- Holds a barbecue hood's pivot away from the firebox wall, one at each side.
- Datum: the outer face of the wall, a 2 mm steel plate with an M6 nut fixed behind it.
- The hood's end sheet is 1 mm thick, its inner face 18 mm from the datum. It turns on a separate flanged bush of 12 mm diameter, which the same M6 screw clamps against this part.
- When hot, the firebox grows by about 1.3 mm towards each hood end, and the hood must still turn.
- Worst load: 500 N across the axis, at the end sheet.
- Outdoors, near the fire; 3,000 a year.

The length follows from the heat. There are 18 mm between wall and hood; 16.5 mm of spacer leaves 1.5 mm, a little more than the 1.3 mm by which the firebox grows.

The diameter follows from the load. At the hood's end sheet, 18.5 mm from the wall, 500 N tips the spacer with 9,250 Nmm. A 30 mm diameter gives a 15 mm lever to its edge, so the screw takes 620 N, or 31 MPa. A spacer as slim as the 12 mm bush would put 1,540 N on the screw and press on a much smaller patch of the 2 mm wall.

It is a plain ring with a 6.6 mm bore for the M6 screw, turned from 32 mm brass bar. Both faces are square, so the screw clamps bush, spacer and wall into one rigid stud. Brass doesn't rust there.

The part in CadQuery (millimetres):

```python
"""Pivot spacer."""

import cadquery as cq

STANDOFF = 16.5

result = cq.Workplane("XY").circle(15).circle(3.3).extrude(STANDOFF)
```
